- Sits on the outside of a rover's wheel arm, over its pivot. It presses the arm onto the pivot shaft and guides a motor cable round the corner.
- Datum: the arm's outer face, on the pivot's axis.
- Behind it: the 8 mm thick arm, then the shaft's end with four M4 threads, 11 mm deep, on a 12 mm radius.
- Screws: four M4 x 20 cap screws, class 12.9, through cap and arm into these threads.
- Cable: 4 mm thick. It comes along the arm's face, midway between two of the threads, and turns into the shaft's Ø13 bore.
- Load: 35 N m between arm and shaft in a jolt, held by friction at the arm's faces.
- Sand and small stones strike it from outside.
- Annual need: 40.

Friction has to hold 35 N m at 12 mm: 2.9 kN. At a coefficient of 0.15 this asks 4.9 kN from each M4 screw. Under a 7 mm head round a 4.5 mm hole, that is 215 MPa, too much for a printed nylon cap but below the yield of 6061-T6. In the screw's 8.78 mm² thread section, 4.9 kN makes about 550 MPa, half the yield of class 12.9; a stainless A2-70 screw would yield at 4 kN and must not take its place.

The cap is milled from a block in two set-ups and anodised black. It is 34 mm across and 7 mm high. Counterbores 4 mm deep sink the heads flush, so stones do not catch them, and leave 3 mm of metal under each head.

From below, a 13 mm recess continues the shaft's bore, and a 6 mm wide channel leads out to the rim. Both are 5 mm deep, which gives the 4 mm cable room under a 2 mm roof. The channel runs midway between two screws and leaves 1.7 mm of wall to their counterbores. The top edge has a 1 mm chamfer.

The model, in build123d:

```python
"""Pivot cap. Clamps the arm to the shaft and turns the motor cable toward the wheel."""

import math
from build123d import *

CLEAR = {3: 3.4, 4: 4.5, 5: 5.5, 10: 10.5}
SHAFT_BORE = 13
ARM_BOLT_R = 12
CAP_R = 17
CAP_H = 7
CAP_SEAT, CAP_SINK_D, CAP_WAY, CAP_ROOF = 3, 7.5, 6, 2
UP = (Align.CENTER, Align.CENTER, Align.MIN)


def polar(r, angle, centre=(0, 0)):
    return (centre[0] + r * math.cos(math.radians(angle)), centre[1] + r * math.sin(math.radians(angle)))


def four(r, start=45, centre=(0, 0)):
    return [polar(r, start + 90 * k, centre) for k in range(4)]


with BuildPart() as cap:
    Cylinder(CAP_R, CAP_H, align=UP)
    chamfer(cap.edges().group_by(Axis.Z)[-1], 1)
    with BuildSketch():
        Circle(SHAFT_BORE / 2)
        Rectangle(2 * CAP_R, CAP_WAY, align=(Align.MIN, Align.CENTER))
    extrude(amount=CAP_H - CAP_ROOF, mode=Mode.SUBTRACT)
    with Locations(*[(*p, CAP_H) for p in four(ARM_BOLT_R)]):
        CounterBoreHole(CLEAR[4] / 2, CAP_SINK_D / 2, CAP_H - CAP_SEAT)

result = cap.part
```
